A robot's elbow joint is hollow: this tube turns with the gear's output, leads three cables of up to 2.5 mm through the joint, and carries the output's magnetic encoder ring at the far end. From its front end, the gear offers a 27.98 mm bore 10 mm deep, with a shoulder behind it open to 25.6 mm; a 6805 bearing (25 mm bore) sits on the tube at 36 to 43 mm, and the encoder ring, 24.84 mm in the bore, at 142 to 148 mm. The motor's shaft, bore 27 mm, spins round the tube at up to 2,400 rpm and is slid over it from the rear with the bearing already inside; the ring comes off for repairs and must return to the same angle, by a set screw with a 2 mm dog. Sixty a year.

The tube carries almost no load, but it must run true inside a fast shaft and be assembled blind. Only its head is pressed: 28 mm across and 10 mm long, with 0.02 mm of interference against the gear's shoulder.

Behind the head comes a 25 mm seat for the bearing, ending at 44 mm. From there to the rear end, at 148.2 mm, the tube is 24.8 mm, so the bearing slides freely over the first 100 mm and tightens only at its seat. It also leaves 1.1 mm all round inside the shaft. A 20 mm bore gives the three leads room to twist, with a wall of about 2.4 mm.

One 2 mm reamed hole, 3 mm from the rear end, takes the dog and so fixes the ring's angle. I choose 304 tube because it doesn't rust under the cables and is hardly magnetic beside the encoder. It is turned, then ground at head and bearing seat.

The model, in build123d:

```python
"""Elbow output tube."""

import math
from dataclasses import dataclass
from types import SimpleNamespace as Sizes
from build123d import *

PRESS = 0.02
PASTE_GAP = 0.2
LEAD = 0.5  # lead-in chamfers
BAND = 3.5


def collar(band, bore, depth, row, screw, length, count, key, keyed):
    """A coupling: a spigot in a collar, held by a ring of radial countersunk screws under a band, so far from the mouth.
    Square keys (side, length), driven into the spigot with retaining compound, bear with their flat sides in slots of the collar and take the torque; they stand unevenly, so that it fits one way only"""
    return Sizes(band=band, outside=band - 4, land=band - 2 * BAND, bore=bore, cored=bore - 8, depth=depth, row=row, screw=screw, length=length, count=count,
                 key=key, key_angles=[360 * k / count for k in keyed])


LARGE_COLLAR, ELBOW_COLLAR = collar(178, 160, 16, 9, 5, 14, 16, (10, 14), (0, 3, 5, 8, 11, 14)), collar(152, 134, 16, 9, 5, 14, 12, (10, 14), (0, 2, 5, 7, 9))
WRIST_COLLAR = collar(102, 86, 12, 6.2, 4, 10, 8, (8, 10), (0, 2, 4, 5))
BEARINGS = {"698": (8, 19, 6), "6802": (15, 24, 5), "6804": (20, 32, 7), "6805": (25, 37, 7), "6806": (30, 42, 7),
            "6807": (35, 47, 7), "6808": (40, 52, 7), "6810": (50, 65, 7)}
ROUND_BOARD = Sizes(name="Drive board", plate="Cable plate", d=110, hole=34, circle=76, hub=52, grommet=28, plug=46, fused_plug=48, poles=5.7, mated=23, core=2.3, lead=7, tie=63, tie_pitch=3, bus=3,
                    pegs={"power in": 10.87, "power out": 10.87, "motor": 10.87})  # to each side of a 5.7 mm pitch power socket
SMALL_BOARD = Sizes(name="Wrist board", plate="Wrist cable plate", d=72, hole=18, circle=44, hub=28, grommet=16, plug=30, fused_plug=30.5, poles=3, mated=17, core=1.4, lead=3.5, tie=41, tie_pitch=2.2, bus=2.5, pegs={})
PCB = 1.6
SPACER = 10
LARGE = Sizes(name="Large", collar=LARGE_COLLAR, d=178, wall=8, end=103, branch=123, top=104, seam=98, edge=13, blend=9, lug=(80, 9, 4, 16),
              gear=40, hat=True, ratio=160, seat=170, mount=(158, 6, 55, 12), throat=147, inner=135, cup=102, out=(120, 6, 40, 16), dish=132, web=6,
              tie=(136, 4, 12), spline=135, pilot=140, o_ring=143, window=(22, 38, 6.5), pole=2.8, stator=110, can=117, rotor=66, hub=60, rotor_seat=46, shaft_bore=32, tube=30, tube_wall=2.5,
              front="6810", rear="6808", steady="6806", seal=(72, 8), brake=90, encoder=56, board=ROUND_BOARD,
              z_flange=21, z_seat=60, z_ring=83, z_spline=60, plate=6, z_boss=74, z_stator=(78, 116), z_wall=(120, 130), brake_h=20, wave=14,
              rated=586, peak=840, tilt=849, motor="5.5 Nm 1.8 kW", holding=6)
ELBOW = Sizes(name="Elbow", collar=ELBOW_COLLAR, d=152, wall=5, end=84, branch=98, top=91, seam=82, edge=12, blend=6, lug=(67, 9, 4, 16),
              gear=32, hat=False, ratio=120, seat=138, mount=(127, 5, 25, 10), throat=117, inner=90, cup=82, out=(74, 6, 20, 12), dish=98, web=6,
              tie=(106.5, 4, 20), spline=115, pilot=92, o_ring=95, window=(22, 30, 6.5), pole=1.8, stator=90, can=98, rotor=54, hub=50, rotor_seat=38, shaft_bore=27, tube=25, tube_wall=2.5,
              front="6808", rear="6807", steady="6805", seal=(62, 7), brake=90, encoder=52, board=ROUND_BOARD,
              z_flange=9, z_seat=22, z_ring=56, z_spline=46, plate=5, z_boss=62, z_stator=(65, 97), z_wall=(100, 109), brake_h=14, wave=11,
              rated=280, peak=455, tilt=310, motor="3.2 Nm 800 W", holding=4)
WRIST = Sizes(name="Wrist", collar=WRIST_COLLAR, d=102, wall=4, end=57, branch=67, top=80, seam=62, edge=18, blend=4, lug=(44, 9, 3, 12),
              gear=20, hat=False, ratio=100, seat=93, mount=(85, 4, 16, 8), throat=77, inner=56, cup=51, out=(41, 4, 12, 10), dish=58, web=5,
              tie=(68.5, 3, 16), spline=75, pilot=56, o_ring=58, window=(13, 20, 4), pole=1.8, stator=57, can=62, rotor=33, hub=30, rotor_seat=23, shaft_bore=16, tube=15, tube_wall=1,
              front="6805", rear="6804", steady="6802", seal=(38, 4), brake=54, encoder=32, board=SMALL_BOARD,
              z_flange=7, z_seat=15, z_ring=24, z_spline=32, plate=4, z_boss=45, z_stator=(47, 70), z_wall=(72, 81), brake_h=12, wave=8,
              rated=64, peak=105, tilt=90, motor="0.8 Nm 280 W", holding=1)
HAT = Sizes(z_spline=(3, 20), z_rim=(50, 54), race=137, bore=108, pilot=105, o_ring=107, boss=39, z_boss=9, wave_seat=48, neck=52, recess=130, rim_play=0.4, press=0.06)  # the large joint's gear only; press: the interference on that joint's own output tube, not on the elbow's
PILOT = 2
INNER_NOSE = 3
TUBE_HEAD, TUBE_RELIEF = Sizes(step=3, length=10), 0.2  # an output tube is pressed in by its head only, and is thinner behind its bearing's seat
SET_RING = Sizes(h=6, angle=150, screw=5, dog=(2, 0.75))  # the joint encoder's ring comes off for the board; its screw's dog finds the same hole in the tube again
for J in (LARGE, ELBOW, WRIST):
    J.z_teeth = HAT.z_spline[1] if J.hat else J.z_spline - PILOT - 1
    J.z_wave = (J.z_teeth - J.wave, J.z_teeth)
    J.z_steady = (HAT.z_boss if J.hat else J.z_wave[0]) + 1
    J.z_gear = HAT.z_rim[1] if J.hat else J.z_spline
    J.z_seal = J.z_gear + 0.5 - (0 if J.hat else PILOT)
    J.z_neck = J.z_gear - PILOT if J.hat else J.z_teeth
    J.turns = J.ratio + 1 if J.hat else -J.ratio
    J.z_front = J.z_boss - BEARINGS[J.front][2]
    J.z_rear = J.z_wall[1] - 2 - BEARINGS[J.rear][2]
    J.z_brake = J.z_wall[1] + J.brake_h
    J.z_encoder = J.z_brake + PCB + 1
    J.z_board = J.z_brake + PCB + SPACER
    J.z_reader = J.z_board + PCB + SPACER
    J.z_plate = J.z_reader + PCB
    J.z_land = J.z_seal - 0.5 + J.seal[1]
    J.wave_seat = HAT.wave_seat if J.hat else J.hub - 2
    J.brake_seat = BEARINGS[J.rear][0] - 1
    J.encoder_seat = J.brake_seat - 1
    J.boss = BEARINGS[J.rear][1] + 6
    J.flange = J.throat - PASTE_GAP
    J.tube_l = J.z_reader - 1 + INNER_NOSE
    J.way = J.tube - 2 * J.tube_wall
    J.stem = J.tube - TUBE_RELIEF


@dataclass
class Bore:
    """One hole: where it starts, its way in, the drill and its depth, and what follows the drill."""
    at: Vector
    along: Vector
    d: float
    depth: float
    through: bool = True
    tap: float = 0
    tap_depth: float = 0
    sink: float = 0
    counterbore: tuple = ()
    ream: bool = False
    point: float = 140


def reamed(at, along, d, depth, through=False, point=140):
    return Bore(Vector(at), Vector(along), d, depth, through, ream=True, point=point)


def pilot_drill(d):
    """The drill that goes before a reamer."""
    return round(d - 0.2, 1) if d < 13 else round(d) - 0.5


def polar(r, angle, z=0):
    return Vector(r * math.cos(math.radians(angle)), r * math.sin(math.radians(angle)), z)


def outline(points, plane=Plane.XY):
    """A closed polygon as a face on that plane."""
    corners = [p for p, q in zip(points, [*points[1:], points[0]]) if math.dist(p, q) > 1e-9]
    twice_area = sum(p[0] * q[1] - q[0] * p[1] for p, q in zip(corners, [*corners[1:], corners[0]]))
    return plane * Face(Wire.make_polygon(corners if twice_area > 0 else corners[::-1]))


def half_section(profile):
    """(diameter, z) corners as the face that is revolved about Z."""
    return outline([(d / 2, z) for d, z in profile], Plane.XZ)


def eased(profile, size=LEAD):
    """A turned profile with a chamfer at each corner that carries a third value."""
    out = []
    for before, corner, after in zip([profile[-1], *profile], profile, [*profile[1:], profile[0]]):
        if len(corner) == 2:
            out.append(corner)
            continue
        for other in (before, after):
            dr, dz = (other[0] - corner[0]) / 2, other[1] - corner[1]
            step = corner[2] / math.hypot(dr, dz)
            out.append((round(corner[0] + 2 * dr * step, 3), round(corner[1] + dz * step, 3)))
    return out


def drill(bores):
    """Cuts those holes in the part that is being built."""
    tools = []
    for b in bores:
        side = [(b.d, b.depth), (0, b.depth + (0 if b.through else b.d / 2 / math.tan(math.radians(b.point / 2))))]
        if b.tap:
            side = [(b.tap, 0), (b.tap, b.tap_depth), *([(0, b.depth)] if b.through else [(b.d, b.tap_depth), *side])]
        elif b.ream and not b.through:
            pilot = pilot_drill(b.d)
            side = [(b.d, 0), (b.d, b.depth), (pilot, b.depth), (pilot, b.depth + 0.5), (0, side[1][1] + 0.5)]
        elif b.sink:
            side = [(b.sink + 1.5, -2), (b.sink + 1.5, -0.75), (b.d, (b.sink - b.d) / 2), *side]
        elif b.counterbore:
            side = [(b.counterbore[0], 0), b.counterbore, (b.d, b.counterbore[1]), *side]
        else:
            side = [(b.d, 0), *side]
        tools.append(Plane(b.at, z_dir=b.along) * Solid.revolve(half_section([(0, side[0][1]), *side]), 360, Axis.Z))
    if tools:
        add(tools, mode=Mode.SUBTRACT)


def turned(profile, bores=()):
    with BuildPart() as piece:
        revolve(half_section(eased(profile)), Axis.Z)
        drill(bores)
    return piece.part


def tube_seats(J):
    """Diameter, from and to: an output tube's head, and the seat of its bearing."""
    return [(J.tube + TUBE_HEAD.step, 0, TUBE_HEAD.length), (J.tube, TUBE_HEAD.length, INNER_NOSE + J.z_steady + BEARINGS[J.steady][2] + 1)]


def output_tube_profile(J, stock=0):
    (head, _, z_head), (seat, _, z_seat) = tube_seats(J)
    return [(head + stock, 0), (head + stock, z_head, LEAD), (seat + stock, z_head), (seat + stock, z_seat), (J.stem, z_seat + 1), (J.stem, J.tube_l, 0.3), (J.way, J.tube_l), (J.way, 0)]


def dog_hole(J):
    return reamed(polar(J.stem / 2, SET_RING.angle, J.tube_l - SET_RING.h / 2), -polar(1, SET_RING.angle), SET_RING.dog[0] + PRESS, J.tube_wall + 0.2, through=True)


J = ELBOW

result = turned(output_tube_profile(J), [dog_hole(J)])
```
